One person must be able to refit the heavy front of a wall cabinet. This part, behind the front plate, carries it on the box while the first screw goes in.
- Datum: the middle of the upward edge of the box's lower lip, level with the front plate's back.
- The lip is 1.5 mm thick, 19 mm high and 469 mm long, and its outer face touches the front plate.
- The front weighs 11.4 kg (112 N). With the door open, its weight acts 127 mm to the right of the middle, and it must not roll sideways.
- The foot of the front must not slip outward off the lip. The person holds the top with one hand.
- The front is put on with its top leaning out, lowered over the lip and swung home.
- Above the lip's edge, 65 mm of the front plate's back are free.
- 4,000 a year, for dry rooms.

The lip's edge can carry the weight, so the rest needs feet that stand on it and hooks that go behind it. Both come from one strip of 2.5 mm S235 steel, 380 mm wide, notched and joggled in a press tool.

The feet are the outer ends, from about 167 to 190 mm each side of the middle. The open door's weight, at 127 mm, falls between them, so the front can't roll. Taking the feet at 179 mm, the right one carries 112 x (127 + 179) / 358 = 96 N. On 22 x 1.5 mm of lip that is only 3 MPa.

Two hooks, each 60 mm wide, step back 2.2 mm and reach 8 mm down behind the lip. The lip is 1.5 mm thick, which leaves 0.7 mm of play for swinging the front home.

Slots 4 mm wide part the hooks from the feet, so the joggle can be pressed while the feet stay flat. The 24 mm flange gives room for spot welds.

CAD program (OpenSCAD, mm):

```openscad
// Trim rest. Carries the front while its screws go in. Its two ends stand square on the edge of the box's lower lip, at y = 0; two hooks reach down behind that lip.

$fn = 96;

OVERRUN = 2;  // of a cut, past the face that it opens
TRIM_T = 2.5;
REST_W = 380;  // with the door open, the front's weight lies 127 to the right
REST_FLANGE = 24;
REST_R = 1.5;
REST_HOOK_X = [102, 162];
REST_HOOK_L = 8;
REST_HOOK_GAP = 2.2;
REST_JOGGLE_Y = [1, 6];
REST_ROOT = 9;
REST_RELIEF = 4;
REST_RELIEF_X = [REST_HOOK_X[1], REST_HOOK_X[1] + REST_RELIEF];

function arc(centre, r, from, to, steps = 12) =
    [for (k = [0 : steps]) let (a = from + (to - from) * k / steps) centre + r * [cos(a), sin(a)]];

// Section of the joggled sheet, folded to an inner radius of one thickness.
module folded(t) {
    bend = atan2(REST_HOOK_GAP, REST_JOGGLE_Y[1] - REST_JOGGLE_Y[0]);
    upper = [REST_JOGGLE_Y[1] + 2 * t * tan(bend / 2), -2 * t];
    lower = [REST_JOGGLE_Y[0] - t * tan(bend / 2), t - REST_HOOK_GAP];
    polygon(concat(
        [[REST_FLANGE, 0]],
        arc(upper, 2 * t, 90, 90 + bend),
        arc(lower, t, 270 + bend, 270),
        [[-REST_HOOK_L, -REST_HOOK_GAP], [-REST_HOOK_L, -REST_HOOK_GAP - t]],
        arc(lower, 2 * t, 270, 270 + bend),
        arc(upper, t, 90 + bend, 90),
        [[REST_FLANGE, -t]]
    ));
}

// A rectangle (two x, two y) with round corners.
module outline(r, xs, ys) {
    offset(r = r) offset(delta = -r)
        translate([xs[0], ys[0]]) square([xs[1] - xs[0], ys[1] - ys[0]]);
}

// Rounds the corner of a plate that lies to the right of and above the origin.
module corner_cut(r) {
    difference() {
        translate([-OVERRUN, -OVERRUN]) square(r + OVERRUN);
        translate([r, r]) circle(r);
    }
}

module flange() {
    root_w = 2 * (REST_HOOK_X[1] + OVERRUN);
    difference() {
        translate([-REST_W / 2, 0, -TRIM_T]) cube([REST_W, REST_FLANGE, TRIM_T]);
        translate([-root_w / 2, -OVERRUN, -TRIM_T - OVERRUN])
            cube([root_w, REST_ROOT + OVERRUN, TRIM_T + 2 * OVERRUN]);
    }
}

module cuts() {
    ys = [-REST_HOOK_L - OVERRUN, REST_ROOT];
    outline(REST_R, [-REST_HOOK_X[0], REST_HOOK_X[0]], ys);
    for (side = [0, 1]) mirror([side, 0]) {
        outline(REST_R, REST_RELIEF_X, ys);
        translate([REST_RELIEF_X[1], 0]) corner_cut(REST_R);
    }
}

difference() {
    union() {
        flange();
        // the reliefs trim the outer ends of the hooks
        rotate([90, 0, 90])
            linear_extrude(2 * (REST_HOOK_X[1] + OVERRUN), center = true) folded(TRIM_T);
    }
    translate([0, 0, -REST_HOOK_GAP - TRIM_T - OVERRUN])
        linear_extrude(REST_HOOK_GAP + TRIM_T + 2 * OVERRUN) cuts();
}
```
